The piston of a double-acting air cylinder with a 16 mm bore. Distances in mm from its front face.
- Rod: an M4 tail enters the front by 6. The piston is screwed on with thread locker at 1.5 N m and clamps a magnet holder, whose end is 7.85 across.
- A ring magnet, 15 across, lies against the front face.
- Seal: two-way, 16 x 10 x 2.2.
- Rear stop: a bumper 8.9 across strikes the back at 10.
- The rod is steered from outside the cylinder and can wander by almost 0.2, so only the seal may touch the bore.
- No air may pass from one side to the other, along the rod included.
- Thrust 141 N out, 121 N in; proof pressure 1.2 MPa.
- 15,000 a year.

Air that creeps along a thread is hard to seal, so the M4 thread is blind. It is 7.1 mm deep for the rod's 6 mm, and the drill's point leaves 1.2 mm of solid floor.

The piston is turned from 6061-T6 with lands, groove and thread in one chucking, which keeps them concentric, and then anodised. The outside is 15.6 mm, 0.2 mm clear all round. The seal's groove is 10 mm at its root and 2.6 mm wide, between lands of 3 and 4.4 mm.

To tighten it there is no room for a hexagon, as the back is a flat stop. Two 2 mm holes on a 12 mm circle take a pin spanner instead. They lie outside the bumper's 8.9 mm, so it lands on plain metal, and they end about 1.5 mm short of the seal's groove.

CAD program (CadQuery, mm):

```python
"""Piston."""

import math
import cadquery as cq

BORE_D = 16
PITCH = {1.6: 0.35, 2: 0.4, 3: 0.5, 4: 0.7, 5: 0.8}  # ISO metric coarse
DRILL_POINT = 140
MOUTH = 0.3  # chamfer on a hole's mouth, on the radius
RUN_OUT = 1.6  # pitches drilled past a blind thread
FLOAT = 0.2  # room all round the piston: the rod is steered from outside the cylinder, and only the seal touches the bore
TAIL_M = 4
EDGE = 0.3
PISTON_L, PISTON_THREAD = 10, 7.1
PISTON_GROOVE_D, PISTON_GROOVE_W, PISTON_GROOVE_AT = 10, 2.6, 3  # groove of a 16 x 10 x 2.2 piston seal
KEY_HOLE_D, KEY_HOLE_DEPTH, KEY_HOLE_PITCH = 2, 2.5, 12  # for a pin spanner
PISTON_D = BORE_D - 2 * FLOAT


def tap_drill(m):
    return round(m - PITCH[m], 2)


def drill_depth(m, thread_depth):
    """Full-diameter depth of the drilled hole under a blind thread."""
    return round(thread_depth + RUN_OUT * PITCH[m], 1)


def point_length(d, angle=DRILL_POINT):
    return d / 2 / math.tan(math.radians(angle / 2))


def round_piece(points):
    """A round piece from its (radius, height) corners."""
    return cq.Workplane("XZ").polyline(points).close().revolve(360, (0, 0, 0), (0, 1, 0))


def drilled(d, depth):
    """A blind hole down from the origin, with the drill's point."""
    return round_piece([(0, 0), (d / 2, 0), (d / 2, -depth), (0, -depth - point_length(d))])


def tapped(m, depth):
    """A blind tapped hole down from the origin, drawn at its major diameter."""
    drill_d, drilled_to = tap_drill(m), drill_depth(m, depth)
    return round_piece([
        (0, 0),
        (m / 2 + MOUTH, 0),
        (m / 2, -MOUTH),
        (m / 2, -depth),
        (drill_d / 2, -depth),
        (drill_d / 2, -drilled_to),
        (0, -drilled_to - point_length(drill_d)),
    ])


def seal_groove(root_d, width, at):
    return round_piece([(root_d / 2, at), (BORE_D / 2, at), (BORE_D / 2, at + width), (root_d / 2, at + width)])


key_hole = drilled(KEY_HOLE_D, KEY_HOLE_DEPTH)

result = (
    cq.Workplane("XY")
    .circle(PISTON_D / 2)
    .extrude(PISTON_L)
    .edges("%CIRCLE")
    .chamfer(EDGE)
    .cut(seal_groove(PISTON_GROOVE_D, PISTON_GROOVE_W, PISTON_GROOVE_AT))
    # blind, so that no air passes along the rod
    .cut(tapped(TAIL_M, PISTON_THREAD).rotate((0, 0, 0), (1, 0, 0), 180))
    .cut(key_hole.translate((KEY_HOLE_PITCH / 2, 0, PISTON_L)))
    .cut(key_hole.translate((-KEY_HOLE_PITCH / 2, 0, PISTON_L)))
)
```
